Conduit of trade sizes ½ to 2½ enters an indoor wall cabinet through its floor and roof, which are one and the same part, turned over about its front-to-back line; 6,000 are needed a year. The part fits inside a steel shell of 348.4 × 204.3 mm, flush with the shell's end and behind its two 12 mm front lips, and must stay closed wherever no conduit is fitted. From its middle, with x to the cabinet's right and y toward the wall, pairs of 4/0 cables come centred on x −28.5 mm, at y 12 mm through the floor and at y 24 and −52 mm through the roof; the nearest terminals face it 180.3 mm from its outer face, and 177.8 mm of that must stay free for bending the cables. Outside, the shut door's rim runs 3 mm from the part's outer face and reaches back to y −90 mm, at floor and roof alike; conduit fittings must clear it.

Bending room sets the thickness. Only 180.3 − 177.8 = 2.5 mm is left for the sheet and anything that stands up from it; 1.9 mm DC01 with knockouts raised 0.5 mm takes 2.4 mm.

Eight knockouts, from 22.2 to 75.4 mm, cover the conduit sizes. Each is sheared through except for three ties 1.2 mm wide, so the slug closes the hole until it is knocked and twisted out. A turret press shears the slug and presses it back in the same job, which a laser cannot do.

Since the part is also used turned over, two 62.7 mm knockouts lie at x ±45 mm: one is always within 17 mm sideways of the cables' middle at x −28.5 mm. The 75.4 mm one lies on the middle line and serves the front pair. It lies at y −40 mm, where a 2½ locknut, about 89 mm across, clears the rear edge of the door's rim by 5.5 mm. At y −48 mm, in line with the other front knockouts, the locknut would reach y −92.5 mm, 2.5 mm past that edge, and the door could not shut.

Four flanges 18 mm high give room for spot welds to the shell and stiffen the plate. They end 2.9 mm short of each corner, so that all four can be folded. Powder coating follows welding.

The part in CadQuery (millimetres):

```python
"""End plate. Floor and roof: a tray that is spot-welded inside the cabinet's shell."""

import cadquery as cq

WIDTH = 362
DEPTH = 210
SHEET = 1.9  # 14 gauge
BEND = 1  # inner radius of the cabinet's folds
FOLD = SHEET + BEND
DOOR_GAP = 3
BODY_Z = SHEET + DOOR_GAP
BODY_W = WIDTH - 2 * BODY_Z
BODY_D = DEPTH - SHEET
INNER_W, INNER_D = BODY_W - 2 * SHEET, BODY_D - 2 * SHEET
END_FLANGE = 18
KNOCKOUTS = [(-125, 38, 34.9), (-45, 38, 62.7), (45, 38, 62.7), (125, 38, 44), (-105, -48, 50.4), (0, -40, 75.4), (80, -48, 28.2), (130, -48, 22.2)]  # x, y, diameter; the largest one's locknut clears the door's rim by 5.5 mm
KNOCKOUT_STEP, KNOCKOUT_SLIT, KNOCKOUT_TIES, KNOCKOUT_TIE = 0.5, 0.1, 3, 1.2  # sheared through but for three ties; a tap of 530 N breaks one, and the slug twists out


def folded(plane, across, along):
    """A strip with both ends bent up into flanges."""
    side = across / 2
    return (
        cq.Workplane(plane)
        .moveTo(-side, END_FLANGE)
        .lineTo(-side, FOLD)
        .tangentArcPoint((FOLD, -FOLD))
        .lineTo(side - FOLD, 0)
        .tangentArcPoint((FOLD, FOLD))
        .lineTo(side, END_FLANGE)
        .lineTo(side - SHEET, END_FLANGE)
        .lineTo(side - SHEET, FOLD)
        .tangentArcPoint((-BEND, -BEND))
        .lineTo(-side + FOLD, SHEET)
        .tangentArcPoint((-BEND, BEND))
        .lineTo(-side + SHEET, END_FLANGE)
        .close()
        .extrude(along / 2 - FOLD, both=True)
    )


def knockout_slit(d):
    """The sheared line round a slug, broken by its ties."""
    height = SHEET + KNOCKOUT_STEP
    ties = (
        cq.Workplane("XY")
        .polarArray(d / 2, 0, 360, KNOCKOUT_TIES)
        .rect(SHEET, KNOCKOUT_TIE)
        .extrude(height)
    )
    return (
        cq.Workplane("XY")
        .circle(d / 2 + KNOCKOUT_SLIT / 2)
        .circle(d / 2 - KNOCKOUT_SLIT / 2)
        .extrude(height)
        .cut(ties)
    )


plate = folded("XZ", INNER_W, INNER_D).union(folded("YZ", INNER_D, INNER_W))
for x, y, d in KNOCKOUTS:
    slug = cq.Workplane("XY", origin=(x, y, 0)).circle(d / 2).extrude(KNOCKOUT_STEP)
    plate = (
        plate.union(slug.translate((0, 0, SHEET)))
        .cut(slug)
        .cut(knockout_slit(d).translate((x, y, 0)))
    )

result = plate
```
